Cold refrigerant has to get from a capillary tube on the room side of an air conditioner to the evaporator in its sealed duct, through a slot 14 mm wide in the wall between them that is later filled with putty. From the middle of the slot's top edge, on the wall's duct side, the capillary's 3 mm end points up 43.7 mm in front and 186 mm below, and needs 10 mm of lap; the evaporator's socket lies 81.5 mm behind and 7.25 mm below, faces right, and is 4.9 mm in bore and 6 mm deep, with its bottom 22 mm to the left. A 9.5 mm pipe, also cold and in 5 mm of foam on the room side, crosses the same slot 19.75 mm below the edge and turns down 25 mm in front of it, a ledge, notched for that pipe, sticks out 26 mm in front of the wall at 74 mm below, and 5 mm of foam must fit round the pipe in the room air; it must hold 14 bar, and 2,000 are needed a year.

One tube has to fit a 3 mm capillary at one end and a 4.9 mm socket at the other. I chose soft copper, 4.8 mm outside with a 0.8 mm wall. Its 3.2 mm bore slips over the capillary with 0.2 mm for the filler, and its outside fits the socket, so neither joint needs another fitting. At 14 bar the wall sees only 1.4 × 3.2 / 1.6 = 2.8 MPa.

The pipe rises straight from the capillary, turns back through the slot at the socket's height and turns left into the evaporator. Two bends are enough, because the riser stands in line with the slot.

In the slot it keeps 5.3 mm from the other pipe and 4.8 mm from the top edge, which gives the putty room on both sides. The riser's foam passes 10 mm in front of the ledge and 1.6 mm in front of the other pipe's foam. Just in front of the slot the two foams share the 5.3 mm between the pipes, so they press each other to about half their thickness there. Both pipes are cold, so that does no harm as long as the foam stays whole toward the room air.

Both bends have a 10 mm radius. The last leg is 22 mm, so 12 mm stays straight: 6 mm in the socket and 6 mm outside it.

CAD program (FreeCAD, mm):

```python
"""Feed pipe. The origin is the middle of its lower end, 43.7 mm in front of the brief's datum and 196 mm below it; x points right, y to the rear and z up."""

import math

import FreeCAD as App
import Part
from FreeCAD import Vector

HEAVY = 1.52
GRILLE_Z = 595
RAIL_DEPTH = 180
TUBE_PITCH = 25
TUBE_ROW = 21.65
TUBES = 12
FIN_PITCH = 2
FINS = 88
PACK_L = FINS * FIN_PITCH
COIL_HALF = PACK_L + 0.5
TUBE_END = COIL_HALF + 13.5
CONDENSER = dict(at=Vector(0, -RAIL_DEPTH, GRILLE_Z), first=43)
EVAPORATOR = dict(at=Vector(-10, -HEAVY, 590), first=37)
GAS_TUBE = (9.525, 0.7, 16)
FEED_TUBE = (4.8, 0.8, 10)
CAPILLARY_R = 32
DUCT_PIPE_X = 202
FEED_Z = 270
DRIER_D = 19
CLIP_T = 1.2


def tube_at(coil, row, k):
    """y and z of a tube in its coil. Row 0 is the rear one, tube 0 the lowest."""
    return -coil["first"] - row * TUBE_ROW, (k - (TUBES - 1) / 2 + (-1) ** row / 4) * TUBE_PITCH


def tube_end(coil, row, k):
    return coil["at"] + Vector(TUBE_END, *tube_at(coil, row, k))


HOT_IN = tube_end(CONDENSER, 0, TUBES - 1)
FEED_IN = tube_end(EVAPORATOR, 0, 0)
STAY_DEPTH = -HOT_IN.y - GAS_TUBE[0] / 2 - CLIP_T
DRIER_DEPTH = STAY_DEPTH + CLIP_T + DRIER_D / 2
FEED_DEPTH = DRIER_DEPTH - 2 * CAPILLARY_R
FEED_ROUTE = [
    Vector(DUCT_PIPE_X, -FEED_DEPTH, FEED_Z),
    Vector(DUCT_PIPE_X, -FEED_DEPTH, FEED_IN.z),
    Vector(DUCT_PIPE_X, FEED_IN.y, FEED_IN.z),
    FEED_IN,
]

d, wall, radius = FEED_TUBE
corners = [p - FEED_ROUTE[0] for p in FEED_ROUTE]

# Centre line with a round bend at each square corner
edges = []
start = corners[0]
for before, corner, after in zip(corners, corners[1:], corners[2:]):
    back = (before - corner).normalize() * radius
    ahead = (after - corner).normalize() * radius
    middle = corner + (back + ahead) * (1 - math.sqrt(0.5))
    edges.append(Part.LineSegment(start, corner + back).toShape())
    edges.append(Part.Arc(corner + back, middle, corner + ahead).toShape())
    start = corner + ahead
edges.append(Part.LineSegment(start, corners[-1]).toShape())
path = Part.Wire(edges)


def rod(r):
    profile = Part.Wire([Part.makeCircle(r, corners[0], corners[1])])
    return path.makePipeShell([profile], True, False)


pipe = rod(d / 2).cut(rod(d / 2 - wall))

result = pipe
Part.show(result)
```
